A thin steel tube, 19 mm outside, protects cables inside a robot's hollow roll shaft, which spins at 4600 rpm round it with 1 mm of clearance. The tube must stand still, and this part holds its rear end. The tube is 168 mm long and ends flush with this part's rear face; its front end lies in a guide with 0.2 mm of clearance all round.

The datum is the shaft's axis, on the flat back wall of the elbow. Two threaded M4 spacers stand 18 mm off that wall, 24 mm to each side of the axis and 26 mm above it. In front of the part, a belt wheel on the shaft reaches 16.5 mm from the wall, and its belt runs straight down to a motor. The load is only the drag and twist of the cables. The place is dry and closed. One arm needs one, and 300 arms are built a year.

The part only has to tie one tube to two spacers, so a flat plate is enough. Stainless steel 316 welds to a stainless tube without plating afterwards, and a laser cuts the outline and all holes in one go.

The plate is 3 mm thick. A 19.1 mm hole takes the tube with 0.05 mm of clearance all round, which centres its rear end for welding. It does not keep the tube square: 0.1 mm of play in 3 mm of plate lets the front end, 165 mm ahead, stray by 0.1 / 3 x 165 = 5.5 mm, far more than the 1 mm gap to the shaft. So a jig must hold the tube square to the plate during welding, and the front end is checked to 0.2 mm once it is cool. The weld goes on the rear face, as a bead in front would stand in the gap to the wheel. Nearly 4 mm of metal surrounds the hole.

Two ears of 5 mm radius reach up to the spacers, with 4.5 mm holes for M4 screws. Straight edges join them to the ring round the tube, giving a stiff triangle. With both fixings above the axis, the belt below stays free, and the plate's front face clears the wheel by 18 - 16.5 = 1.5 mm.

The part in OpenSCAD (millimetres):

```openscad
/* R tube flange. The origin is on the shaft's axis, in the plate's front face, 18 off the elbow's back wall. z points away from that wall, and y up. */

$fn = 96;
eps = 0.01;

CLEARANCE = 4.5; // M4
R_SPACER_SPOTS = [[24, 26], [-24, 26]];
TUBE_FLANGE = 3;
R_TUBE = 19; // outside

difference() {
    linear_extrude(TUBE_FLANGE)
        hull() {
            circle(r = R_TUBE / 2 + 4);
            for (spot = R_SPACER_SPOTS)
                translate(spot) circle(r = 5);
        }

    translate([0, 0, -eps])
        cylinder(r = R_TUBE / 2 + 0.05, h = TUBE_FLANGE + 2 * eps);

    for (spot = R_SPACER_SPOTS)
        translate([spot[0], spot[1], -eps])
            cylinder(d = CLEARANCE, h = TUBE_FLANGE + 2 * eps);
}
```
